Four tyres, each on its own ball bearing, carry the carriage of an ultra-high-vacuum valve along a flat 304 stainless wall, with 550 N on each when the valve is shut. The bearing is a 698 in 440C steel, 8 × 19 × 6 mm; its axis lies 13.3 mm from the wall it runs on and 13.7 mm from the opposite one, and, measured outward from the carriage's side, it occupies 0.3 to 6.3 mm, followed by an 11 mm axle head and, at 8 mm, the room's side wall. The tyre must stay on its bearing through bake-outs from 20 to 150 °C and shed no plating; 1,600 are needed a year.

Heat decides how this tyre is held. I turn it from phosphor bronze, which is unlike the stainless wall and so does not gall on it, and needs no plating. But bronze outgrows the bearing's steel by 7.6 × 10⁻⁶ × 19 × 130 = 0.019 mm at 150 °C. The seat is 18.99 mm, a press of only 0.01 mm, so the fit lets go when hot.

The tyre is therefore also held by its shape. On the outer side a lip 0.8 mm thick, with a 17 mm bore, laps the bearing's outer ring by 1 mm and clears the axle head. On the other side a ring punch of 20.2 mm closes a 0.3 mm bead over the bearing's corner.

The outside is 26.6 mm, so the wheel rolls on one wall and stays 0.4 mm off the other. Bearing seat and lip make it 6.8 mm wide, which leaves 0.9 mm to the side wall.

The part in OpenSCAD (millimetres):

```openscad
// Wheel. Ring-staked over the bearing's other corner, so that the tyre stays on when bake-out loosens its fit.

$fn = 96;

LEAD_IN = 0.3;
BEARING_D = 19;
BEARING_T = 6;
BEARING_PRESS = 0.01;
WHEEL_D = 26.6;
WHEEL_T = 6.8;
WHEEL_LIP_D = 17;
// the bearing's seat, and the ring punch that closes it
WHEEL_SEAT_D = BEARING_D - BEARING_PRESS;
STAKE_D = 20.2;

// A tyre, pressed on its ball bearing up to a lip.
// z = 0 is the staked face, 0.3 mm out from the carriage's side; z points outward.
module wheel() {
    rotate_extrude()
        polygon([
            // the bead
            [WHEEL_SEAT_D / 2, LEAD_IN],
            [WHEEL_SEAT_D / 2 - LEAD_IN, 0],
            // the punch's groove
            [STAKE_D / 2 - LEAD_IN, 0],
            [STAKE_D / 2, LEAD_IN],
            [STAKE_D / 2 + LEAD_IN, 0],
            // the tread, chamfered at both rims
            [WHEEL_D / 2 - LEAD_IN, 0],
            [WHEEL_D / 2, LEAD_IN],
            [WHEEL_D / 2, WHEEL_T - LEAD_IN],
            [WHEEL_D / 2 - LEAD_IN, WHEEL_T],
            // the lip
            [WHEEL_LIP_D / 2, WHEEL_T],
            [WHEEL_LIP_D / 2, BEARING_T],
            [WHEEL_SEAT_D / 2, BEARING_T]
        ]);
}

wheel();
```
